This is the main beam of a drone's inner wing, and the outer wing's 25 mm tube slides 450 mm inside it on guide rings that will be made to suit its bore. Measured from its inner end, it is glued into a 32.2 mm socket in the wing's hub as far as 55 mm, with an M4 locking screw from below at 13 mm, and its outer end sits in a rib from 689 to 710 mm. The wing's lift of 250 N acts upward at 855 mm, the sliding rings wear on the bore each time the wing is stowed, and 48 are needed a year.

Bending at the socket's mouth decides the section: 250 N × 800 mm = 200 N·m. The socket allows 32 mm outside, with 0.1 mm of glue all round. In 7075 tube with a 1.2 mm wall the section modulus is 862 mm³ and the stress 232 MPa, less than half of the 503 MPa yield.

The wall also leaves a bore of 29.6 mm, so the guide rings have 2.3 mm on each side of the sliding tube. I hard anodise the spar, because bare aluminium would score under rings that slide in it.

It is sawn to 710 mm from stock tube. The only other work is one 4.2 mm hole for the locking screw, 13 mm from the inner end and through the lower wall only. It lies deep in the socket, 42 mm inside the point where the bending is greatest.

The part in CadQuery (millimetres):

```python
"""Inner spar."""

import cadquery as cq

INNER_SPAR, INNER_SPAR_D, INNER_SPAR_WALL, SPAR_SCREW_Y = (45, 755), 32, 1.2, 58


def make_tube(d, wall, length, holes=()):
    """A spar along Y. Each hole is (diameter, direction, distance from the inner end), through one wall.."""
    tube = cq.Workplane("XZ").circle(d / 2).circle(d / 2 - wall).extrude(-length)
    for size, out, y in holes:
        plane = cq.Plane(origin=(0, y, 0), xDir=(0, 1, 0), normal=out)
        tube = tube.cut(cq.Workplane(plane).circle(size / 2).extrude(d))
    return tube


INNER_SPAR_HOLE = ((4.2, (0, 0, -1), SPAR_SCREW_Y - INNER_SPAR[0]),)

result = make_tube(INNER_SPAR_D, INNER_SPAR_WALL, INNER_SPAR[1] - INNER_SPAR[0], INNER_SPAR_HOLE)
```
